A carrier's front axle swings on a lengthwise pin of 16 mm. This part holds the pin's front end to the frame. Datum: the pin's axis.
1. Frame: the flat rear face of a steel cross member, from 16 to 46 mm above the axis.
2. Behind the part, a bush flange of 24 mm diameter rubs on it as the axle swings 5 degrees each way.
3. A second support holds the pin 75 mm further back, centre to centre.
4. Load: 5.1 kN sideways when a front wheel is blocked, about double in a rare kerb strike, and 0.9 kN upward at rest. Reversing against an obstacle pushes 1.3 kN forward along the pin.
5. A gearbox passes 19 mm below the axis.
6. Mud and rain. 300 a year.

The load is mostly sideways, in the plane of the cross member's face, so a flat plate welded to that face carries it edge-on. I laser-cut it from 5 mm S235.

It is 60 mm wide where it leaves the member, 16 mm above the pin. There 5,100 x 16 / 3,000 gives 27 MPa, and twice that at a kerb. The push along the pin bends the plate with 1,320 x 16 / 250 = 84 MPa. The pin presses on its hole with 5,100 / (16 x 5) = 64 MPa.

Below, the plate tapers to a nose of 16 mm radius. That leaves 8 mm of metal round the hole, backs the whole bush flange, and clears the gearbox by 3 mm. The top reaches 38 mm above the axis, so 22 mm overlaps the member for the weld and a ledge is left for the top bead. The hole is reamed after welding, in line with the rear support.

The part in OpenSCAD (millimetres):

```openscad
// Front pivot lug. The pin's axis is z, which runs to the rear from the cross member's face at z = 0; y is up on the carrier.

$fn = 96;

PIVOT_D = 16;

// heights from the pin's axis
PIVOT_LUG_T = 5;
PIVOT_LUG_W = 60;
PIVOT_LUG_TOP = 38;
PIVOT_LUG_SHOULDER = 9;
PIVOT_LUG_NOSE = 16;
PIVOT_LUG_R = 5;

eps = 0.01;

// Lines and arcs drawn taut round circles [x, y, radius].
module belt(circles) {
    hull()
        for (c = circles)
            translate([c[0], c[1]])
                circle(r = c[2]);
}

x = PIVOT_LUG_W / 2 - PIVOT_LUG_R;
r = PIVOT_LUG_R;

module lug() {
    difference() {
        linear_extrude(height = PIVOT_LUG_T)
            belt([
                [0, 0, PIVOT_LUG_NOSE],
                [x, PIVOT_LUG_SHOULDER, r],
                [x, PIVOT_LUG_TOP - r, r],
                [-x, PIVOT_LUG_TOP - r, r],
                [-x, PIVOT_LUG_SHOULDER, r]
            ]);
        translate([0, 0, -eps])
            cylinder(d = PIVOT_D, h = PIVOT_LUG_T + 2 * eps);
    }
}

lug();
```
